- Holds two aluminium decks of a quadcopter 23 mm apart, face to face; eight share the work.
- Each deck has a 3.2 mm hole on the post's axis. M3 screws enter from outside, reaching 5 or 6 mm past the lower deck's face and 6 or 7 mm past the upper one's.
- Plastic shells slide over the post. Their sleeves are 7.8 mm outside and need at least 1 mm of wall.
- Load: battery and camera on the upper deck press with 43 N at full thrust, about 5 N a post. The screws' clamping force is far larger; allow 1,000 N.
- Outdoor use; mass matters.
- 4,000 a year.

The flight load is trivial, so the screw's clamping force sizes this post. The sleeves allow up to 5.8 mm; I take 5 mm bright bar in 6061-T6. With a 0.3 mm chamfer on the rim, the end face bears on a ring from 3.2 to 4.4 mm, or 7.2 mm². At 1,000 N that is 140 MPa, about half the yield.

It is a plain turned part: sawn, then faced, drilled and tapped from each end with one program. The length is 23 mm. A 2.5 mm hole runs right through, and M3 threads go 9 mm deep at both ends. The longest screw reaches 7 mm, so none bottoms before it clamps, and the post fits either way up. Round bar also lets the shells slide on at any angle, with no flats to line up.

The model, in build123d:

```python
"""Standoff."""

from build123d import *

UP = (Align.CENTER, Align.CENTER, Align.MIN)
DECK_GAP = 23
STANDOFF_D, STANDOFF_THREAD = 5, 9

with BuildPart() as post:
    Cylinder(STANDOFF_D / 2, DECK_GAP, align=UP)
    chamfer(post.edges().filter_by(GeomType.CIRCLE), 0.3)
    Cylinder(1.25, DECK_GAP, align=UP, mode=Mode.SUBTRACT)
    with Locations((0, 0, 0), (0, 0, DECK_GAP - STANDOFF_THREAD)):
        Cylinder(1.5, STANDOFF_THREAD, align=UP, mode=Mode.SUBTRACT)  # M3 at both ends

result = post.part
```
